Four supports per robot, 4,000 a year, seat the clear polycarbonate barrel of a paste extruder in a steel channel. The barrel is 76 mm across. The channel, of 4 mm sheet, is 100 mm wide inside with inner corner radii of 4 mm; its floor lies 62 mm from the barrel's axis, and its sides end 30 mm from it. At two places a band 12 mm wide goes round the barrel and is bolted to the floor, pulling with up to 2 kN, and one support stands close on either side of each band. Each support is fixed to the channel for good and must neither rock nor cut into the plastic.

The barrel needs a cradle and the channel needs something to weld to. A flat plate standing across the channel is both: 6 mm mild steel, cut by laser in one outline, with no fold.

Its scoop has the barrel's own 38 mm radius and reaches up to 22 mm below the axis, so it wraps about 109° of the tube and the barrel cannot roll sideways. The scoop is 62 mm wide, and two plates share a band's pull: over their full thickness that would be 2,000/(2 x 62 x 6) = 2.7 MPa on the plastic. But the scoop's two edges, left sharp by the laser, could cut into the tube. Both get a 0.5 mm chamfer after cutting; 5 mm of the thickness still bears, at 2,000/(2 x 62 x 5) = 3.2 MPa, which is little for polycarbonate.

The plate is 99 mm wide, which leaves 0.5 mm on each side to drop it in. Its lower corners are cut off by 4 mm to clear the channel's inner radii, so it sits on the floor. Above the channel's sides it slopes inward, and no corner sticks out. Under the barrel 24 mm of height remain.

CAD program (CadQuery, mm):

```python
"""Saddle."""

import cadquery as cq

DISC_T = 12
RAIL_W = 108
RAIL_H = 36
RAIL_T = 4
BARREL_X = 78
BARREL_D = 76
WEB_X = DISC_T + RAIL_T - BARREL_X
SADDLE_T = 6
EDGE_BREAK = 0.5  # on the scoop's edges, which would cut into the barrel

half, brim = RAIL_W / 2 - RAIL_T - 0.5, WEB_X + RAIL_H - RAIL_T
side = [(WEB_X, half - RAIL_T), (WEB_X + RAIL_T, half), (brim, half), (brim + 8, half - 13)]

barrel = cq.Workplane("XY").circle(BARREL_D / 2).extrude(SADDLE_T)

saddle = (
    cq.Workplane("XY")
    .polyline([(x, -y) for x, y in side] + side[::-1])
    .close()
    .extrude(SADDLE_T)
    .cut(barrel)
    .edges("%CIRCLE")
    .chamfer(EDGE_BREAK)
)

result = saddle
```
